Two underwater lamps hang side by side below a camera and tilt with it, and this piece holds them to the camera's cradle. From the point midway between the lamps, their axes lie 21 mm to each side, and the cradle's flat rear face has M4 threads 38 mm to each side and 31 mm up; behind that face each lamp is a plain 34 mm anodised barrel for 29 mm. A 76 mm ring of the camera body, centred 65 mm up, also stands behind the face. Each lamp weighs about 0.12 kg, must be changed with a hand tool, and works in salt water; 30 holders a year.

The lamps are plain barrels, so I clamp them. A clamp needs no holes in a pressure body, and a lamp can be slid or turned before it is tightened. Acetal flexes enough for that and doesn't scratch the anodising. The piece is flat, so it is routed from 12 mm sheet.

Each 34 mm bore has about 5 mm of wall or more round it, and a 3 mm slit below, between two lugs. An M4 screw crosses the slit: it passes freely through the outer lug and threads into the inner one, so no nut is needed. Both screws go in from the outside, where a key reaches them.

The upper edge is cut to a 39.5 mm radius and clears the camera's ring by 1.5 mm. The two horns that this leaves carry 4.5 mm holes for the cradle's screws. The slits are cut last, so that the bores stay round while they are made.

The model, in CadQuery:

```python
"""Lamp holder. Screwed to the back of the cradle, with a slit clamp for each lamp."""

import cadquery as cq

SIDES = (-1, 1)
CLEAR = {2: 2.4, 2.5: 2.9, 3: 3.4, 4: 4.5, 5: 5.5, 6: 6.6}
POD_D = 76
LAMP_Y = 21
LAMP_DROP = 65
LAMP_D = 34
HOLDER_T, HOLDER_R, HOLDER_TOP, HOLDER_SCREW, HOLDER_CLEAR, LUG_HALF, LUG_Y, PINCH_Y, SLIT = 12, 23, 39, (38, 31), 1.5, 10, -32, -26.5, 3


def rounded(points, thickness):
    """A plate with its outline through corners (x, y, radius)."""
    plate = cq.Workplane("XY").polyline([p[:2] for p in points]).close().extrude(thickness)
    for x, y, r in points:
        corner = cq.selectors.NearestToPointSelector((x, y, thickness / 2))
        plate = plate.edges("|Z").edges(corner).fillet(r)
    return plate


def both_sides(points):
    """Corners on the +x side, completed by their mirror images."""
    return points + [(-x, y, r) for x, y, r in reversed(points)]


HOLDER_HOLES = [(s * HOLDER_SCREW[0], HOLDER_SCREW[1]) for s in SIDES]
LAMP_BORES = [(s * LAMP_Y, 0) for s in SIDES]

inner, outer, side = LAMP_Y - LUG_HALF, LAMP_Y + LUG_HALF, LAMP_Y + HOLDER_R
corners = both_sides([(inner, 3 - HOLDER_R, 4), (inner, LUG_Y, 1), (outer, LUG_Y, 1), (outer, 2 - HOLDER_R, 4), (side, -9, 12), (side, HOLDER_TOP, 4)])

holder = (
    rounded(corners, HOLDER_T)
    .pushPoints([(0, LAMP_DROP)])
    .circle(POD_D / 2 + HOLDER_CLEAR)
    .cutBlind(HOLDER_T)
    .pushPoints(LAMP_BORES)
    .circle(LAMP_D / 2)
    .cutBlind(HOLDER_T)
    .pushPoints([(x, y - HOLDER_R) for x, y in LAMP_BORES])
    .rect(SLIT, 2 * HOLDER_R)
    .cutBlind(HOLDER_T)
    .pushPoints(HOLDER_HOLES)
    .circle(CLEAR[4] / 2)
    .cutBlind(HOLDER_T)
)

for s in SIDES:
    pinch = cq.Workplane("YZ", origin=(s * outer, PINCH_Y, HOLDER_T / 2))
    holder = holder.cut(pinch.circle(CLEAR[4] / 2).extrude(-s * LUG_HALF))
    holder = holder.cut(pinch.circle(4 / 2).extrude(-s * 2 * LUG_HALF))

result = holder
```
